This is the back wall of a small robot's box body; it ties the two sides together and carries the sockets and the power switch. Positions are from the centre of its outer face.

1. The sides are 108 mm apart outside and 33 mm high. M3 threads wait in their lower flanges at ±47 mm, 15 mm forward.
2. Lid and floor end 19 mm forward; their outer faces are 36.5 mm apart, and the wall should finish flush with both.
3. A USB type B socket lies inside on the centreline, 1.55 mm below centre, its mouth 2 mm forward. The plug's shell is at most 8.45 x 7.78 mm, and its grip stops 2.67 mm from the mouth.
4. A toggle switch (6 mm bush, case 13.2 x 7.9 mm, 8 mm nut, lever standing out 18 mm) must be easy to reach, though a deck 50 mm above the lid overhangs by 4 mm.
5. A charging socket with an 8 mm bush takes a straight plug.
6. 2,000 a year, used indoors.

The switch decides the shape. On an upright wall its lever would stick out 18 mm behind; on a 45 degree slant it reaches only about 8 mm back and points up to the finger. So I fold 1.5 mm aluminium 5052 with four bends of 45 degrees. Slants 9.5 mm deep leave an 11 mm flat, enough for the switch's case and nut.

The inside is 33.5 mm high over 33 mm sides, which leaves 0.5 mm for bends and paint. The lips run 18.7 mm forward, 0.3 mm short of lid and floor. Both have 3.4 mm holes; only the lower pair takes screws.

The USB shell measures at most 11.5 mm across its diagonal, so a round 12 mm hole passes it, and a 1.5 mm wall lets the plug seat fully. That hole runs up to the lower bend, which would distort it, so the panel holes are drilled after bending. Switch and charging socket sit 18 mm to either side, in 6.3 and 8.3 mm holes.

The model, in FreeCAD:

```python
"""Rear end member."""

import math
import FreeCAD as App
import Part
from FreeCAD import Vector

TYRE_D = 65
AXLE_Z = TYRE_D / 2
SHEET = 1.5
BEND_R = 1.5
M3_CLEAR = 3.4
BOX_W = 108
BOX_L = 168
RAIL_H = 33
NOSE_SLANT = 9.5
SCREW_X = 47
FRAME_SCREW_Y = 69
COVER_L = 130
LID_T = 2
SEAM = 0.3
RAIL_BOTTOM = AXLE_Z - RAIL_H / 2
RAIL_TOP = AXLE_Z + RAIL_H / 2
LID_TOP = RAIL_TOP + LID_T
FLOOR_BOTTOM = RAIL_BOTTOM - SHEET
END_H = LID_TOP - FLOOR_BOTTOM  # flush with lid and floor; the thicker lid leaves its top lip 0.5 of play for bends and paint
END_Z = FLOOR_BOTTOM + END_H / 2
END_DEPTH = (BOX_L - COVER_L) / 2 - SEAM
END_SCREW_Z = BOX_L / 2 - FRAME_SCREW_Y
BOARD_T = 1.6
POST_L = 8
BOARD_Z = RAIL_BOTTOM + POST_L
BOARD_TOP = BOARD_Z + BOARD_T
USB = {"w": 12, "l": 16.5, "h": 10.9, "axis": 5.6, "mouth": (8.45, 7.78), "core": (5.6, 3.18), "depth": 8.9}  # USB type B
USB_HOLE = 12
SWITCH_X = -18
SWITCH_D = 6
JACK_X = -SWITCH_X
JACK_D = 8
PANEL_PLAY = 0.3


def near(shapes, *spots):
    return [min(shapes, key=lambda s: (s.CenterOfMass - spot).Length) for spot in spots]


def end_profile(inset):
    """The end member's outside (inset 0) or inside (inset SHEET), from one lip round the nose to the other."""
    run = inset * math.tan(math.radians(22.5))
    half = [(END_H / 2 - inset, END_DEPTH), (END_H / 2 - inset, NOSE_SLANT + run), (END_H / 2 - NOSE_SLANT - run, inset)]
    return [*half, *[(-y, z) for y, z in reversed(half)]]


def make_end_member():
    """It wraps the ends of the two sides, which are cut to suit its slants; z = 0 is its outer face, +Z is forward, +Y is up, and X runs across the robot."""
    points = [Vector(-BOX_W / 2, y, z) for y, z in [*end_profile(0)[::-1], *end_profile(SHEET)]]
    section = Part.Face(Part.makePolygon([*points, points[0]]))
    member = section.extrude(Vector(BOX_W, 0, 0))
    for inset, radius in ((0, BEND_R + SHEET), (SHEET, BEND_R)):
        bends = [Vector(0, y, z) for y, z in end_profile(inset)[1:-1]]
        member = member.makeFillet(radius, near(member.Edges, *bends))
    screws = [
        Part.makeCylinder(M3_CLEAR / 2, 2 * END_H, Vector(x, -END_H, END_SCREW_Z), Vector(0, 1, 0))
        for x in (-SCREW_X, SCREW_X)
    ]
    return member.cut(screws)


def panel_seats():
    """Switch, charging socket and USB plug on the outside of the rear end member, with their outward directions and holes."""
    switch = Vector(SWITCH_X, (END_H - NOSE_SLANT) / 2, NOSE_SLANT / 2)
    jack, usb = (Vector(x, z - END_Z, 0) for x, z in ((JACK_X, END_Z), (0, BOARD_TOP + USB["axis"])))
    slant = Vector(0, 1, -1).normalize()
    back = Vector(0, 0, -1)
    return [(switch, slant, SWITCH_D + PANEL_PLAY), (jack, back, JACK_D + PANEL_PLAY), (usb, back, USB_HOLE)]


member = make_end_member()
for seat, outward, d in panel_seats():
    # from SHEET outside the seat to SHEET past the inner face
    member = member.cut(Part.makeCylinder(d / 2, 3 * SHEET, seat + outward * SHEET, outward * -1))

result = member
Part.show(result)
```
